The lamp head ends at the top in a flat plastic wall, 3.5 mm thick, with openings that must be closed against rain. Design the cover.

Datum: the wall's outside, on the axis of its 57 mm opening. A support tube with its plug comes up through the opening and stands 5.4 mm proud. Beside it is a 9 mm hole, 36 mm from the axis. Four 4.6 mm holes lie on a 72 mm circle, and can be reached from inside the head. A soft foam ring, 94 mm outside, 82 mm inside and 3 mm thick, lies on the wall and wants about a third of squeeze. The cover must stay below the head's front frame, whose top is 19 mm above the wall.

There is no load but wind and the fixing. Sun to 70 °C, frost, driving rain. One per head: 1,500 a year.

Rain decides the layout: nothing may pierce the top. So the cover is fixed from inside, with four 4.2 x 16 mm tapping screws through the wall into blind bosses.

It is an injection moulding in glass-filled PA6, which holds threads and keeps its shape in the sun. At 90 mm diameter it covers the 9 mm hole too.

The bosses stand on the wall itself, and the rim ends 2 mm above it. Tightening the screws therefore squeezes the 3 mm foam to 2 mm, a third, and no further. The rim is 2.4 mm thick and lands near the middle of the foam ring.

Inside it is 14 mm deep. That clears the tube's plug and takes the 12.5 mm of screw that come through the wall. With a 2.4 mm roof the cap is 16.4 mm high, below the frame. The bosses are cored 3.6 mm at the mouth and 3.2 mm at the bottom, for draft and thread grip. The upper edge is rounded to 3 mm.

The part in CadQuery (millimetres):

```python
"""Top cap."""

import cadquery as cq

STACK_PCD = 72
STACK_OD = 90
STACK_SCREWS = cq.Workplane("XY").polarArray(STACK_PCD / 2, 45, 360, 4)
ROOT_R = 0.8  # at the foot of moulded walls and bosses
CAP_H = 14
STACK_SEAL_GAP = 2
RIB = 2.4

outside = cq.Solid.makeCone(
    STACK_OD / 2,
    STACK_OD / 2 - 0.3,
    CAP_H + RIB - STACK_SEAL_GAP,
    pnt=cq.Vector(0, 0, STACK_SEAL_GAP),
)
inside = cq.Solid.makeCone(STACK_OD / 2 - RIB, STACK_OD / 2 - RIB - 0.3, CAP_H)
boss = cq.Solid.makeCone(4.2, 4.4, CAP_H)
screw_hole = cq.Solid.makeCone(1.8, 1.6, CAP_H)

cap = (
    cq.Workplane(obj=outside)
    .faces(">Z").edges().fillet(3)
    .cut(cq.Workplane(obj=inside))
    .union(STACK_SCREWS.eachpoint(boss))
)

# The inside corners where walls and bosses stand on the level CAP_H
cap = cap.faces("-Z").faces(">Z").edges().fillet(ROOT_R)

cap = cap.cut(STACK_SCREWS.eachpoint(screw_hole))

result = cap
```
